On a finger-worn device, a servo's pinion raises a pad's carrier through this part, which stands on the carrier and slides in a greased channel. Heights count from the carrier's top, depths from the channel's back wall: the pinion (20 teeth, module 0.6, 20 degrees, 13.6 mm across, 5 mm thick) has its axis at depth 12.2, and in use that axis lies between 28.7 and 44.4 mm up; the channel is 5.4 mm wide and reaches from 16 mm below the axis to 8 mm above it. Out of its side wall a 2 mm pin stands 2.2 mm into the channel, 12.5 mm below the axis at depth 2.6, and should end the travel 1.3 mm beyond either limit; the carrier's M3 screw enters at depth 3.2. In a lasting stall the teeth see 32 N, and five light, cheap pieces are needed a year.

At the open end the pinion's axis is 44.4 mm up, 45.6 mm at the stop. I make the rack 48 mm long, so there is still a tooth beyond the axis.

It is milled from 5 mm aluminium (EN AW-6082 T6), 6.5 mm deep over the teeth, with 0.1 mm of play behind it. The teeth are cut with a form cutter. At 32 N their roots, 1.4 mm thick, see 6 x 32 x 1.35 / (5 x 1.4²) = 26 MPa. That is about a tenth of the 250 MPa at which this aluminium yields. Acrylic breaks near 70 MPa in a short test, but under a lasting load it is allowed only about 10 MPa, so acrylic teeth would miss the lasting stall by a factor of 2.6. For that the rack weighs 3.4 g instead of 1.5 g.

The pinion's teeth bear the same 32 N on roots only 1.1 mm thick: 6 x 32 x 1.35 / (5 x 1.1²) = 43 MPa. The pinion is acrylic, which would miss by a factor of 4.3, so I ask its designer to make it of brass, to the same sizes.

The pin runs in a milled groove, 2.5 mm wide and 2.4 mm deep, that is closed at both ends. So one pin stops the travel both ways and also keeps the rack from tipping out of its channel. The groove leaves 1.4 mm to the tooth gaps.

The lower end has no teeth. It is tapped M3, 10 mm deep, with only 1 mm of wall at the sides, so the screw is drawn up lightly and locked with a dab of silicone.

CAD program (CadQuery, mm):

```python
"""Lift rack, milled from 5 mm aluminium (EN AW-6082 T6), drawn lying on its side.

x runs up from the carrier's top, y from the rack's own back (0.1 mm off the channel's back wall) toward the pinion;
the face z = 5 lies toward the stop pin. RACK_BACK_Y, RACK_Y, STOP_PIN_Y, STOP_PIN_Z and CARRIER_Z count from the pinion's axis.
"""

from math import pi, radians, tan
import cadquery as cq

PRESSURE_ANGLE = 20
M3_CORE = 2.5  # tap drill
OVERRUN = 12  # degrees from the end of a servo's working range to its stop: half a spline tooth, and 3 for its end-point error
MICRO_W = 12
LIFT_MODULE, LIFT_TEETH, LIFT_OUTSIDE, LIFT_FACE = 0.6, 20, 13.6, 5
LIFT_RADIUS = LIFT_MODULE * LIFT_TEETH / 2
LIFT_SHIFT = (LIFT_OUTSIDE / LIFT_MODULE - LIFT_TEETH - 2) / 2
LIFT_PITCH = pi * LIFT_MODULE
LIFT_BACKLASH = 0.06  # on each of the pair
RACK_L, RACK_GAPS, RACK_PITCH_HEIGHT = 48, 18, 6.1  # a plain foot, and a whole tooth beyond the mesh at the open gap
RACK_BACK_Y = LIFT_RADIUS + RACK_PITCH_HEIGHT
RACK_DATUM = RACK_PITCH_HEIGHT - LIFT_SHIFT * LIFT_MODULE
RACK_H = RACK_DATUM + LIFT_MODULE
RACK_Y = 9
FOOT_THREAD, FOOT_DRILL = 10, 11.5  # M3 for the carrier's screw, drawn to 0.1 N m only and locked with a dab of silicone
STOP_PIN_D = 2
STOP_PIN_Y = 9.6
STOP_PIN_Z = -12.5
GROOVE_W, GROOVE_DEPTH = 2.5, 2.4
GAP = 12.3  # from the servo's underside to the pillow, as worn
LIFT_RANGE = (-120, 30)  # servo angles 170 to 20: gaps 24.9 to 9.2
PILLOW_H = 13.5
CARRIER_Z = -MICRO_W / 2 - GAP - PILLOW_H  # its top


def rack_gap(module, backlash):
    """One tooth space of a rack, about its datum line."""
    half = lambda v: pi * module / 4 + backlash / 2 + v * tan(radians(PRESSURE_ANGLE))
    low, high = -1.25 * module, 1.1 * module
    return [(-half(low), low), (half(low), low), (half(high), high), (-half(high), high)]


LIFT_RATIO = radians(LIFT_RADIUS)
LIFT_STOPS = ((LIFT_RANGE[0] - OVERRUN) * LIFT_RATIO, (LIFT_RANGE[1] + OVERRUN) * LIFT_RATIO)
GROOVE_Y = RACK_BACK_Y - STOP_PIN_Y
GROOVE_ENDS = [STOP_PIN_Z - CARRIER_Z - lift + side * (GROOVE_W - STOP_PIN_D) / 2 for lift, side in zip(reversed(LIFT_STOPS), (1, -1))]  # centres, from the rack's foot

gap = cq.Workplane("XY").polyline(rack_gap(LIFT_MODULE, LIFT_BACKLASH)).close().extrude(LIFT_FACE)
groove = (
    cq.Workplane("XY", origin=(sum(GROOVE_ENDS) / 2, GROOVE_Y, LIFT_FACE))
    .slot2D(GROOVE_ENDS[1] - GROOVE_ENDS[0] + GROOVE_W, GROOVE_W)
    .extrude(-GROOVE_DEPTH)
)
foot = cq.Workplane("YZ", origin=(0, RACK_BACK_Y - RACK_Y, LIFT_FACE / 2))

rack = (
    cq.Workplane("XY")
    .box(RACK_L, RACK_H, LIFT_FACE, centered=False)
    .pushPoints([(RACK_L - k * LIFT_PITCH, RACK_DATUM) for k in range(RACK_GAPS)])
    .eachpoint(lambda loc: gap.val().moved(loc), combine="cut")
    .cut(groove)
    .cut(foot.circle(3 / 2).extrude(FOOT_THREAD))
    .cut(foot.circle(M3_CORE / 2).extrude(FOOT_DRILL))
)

result = rack
```
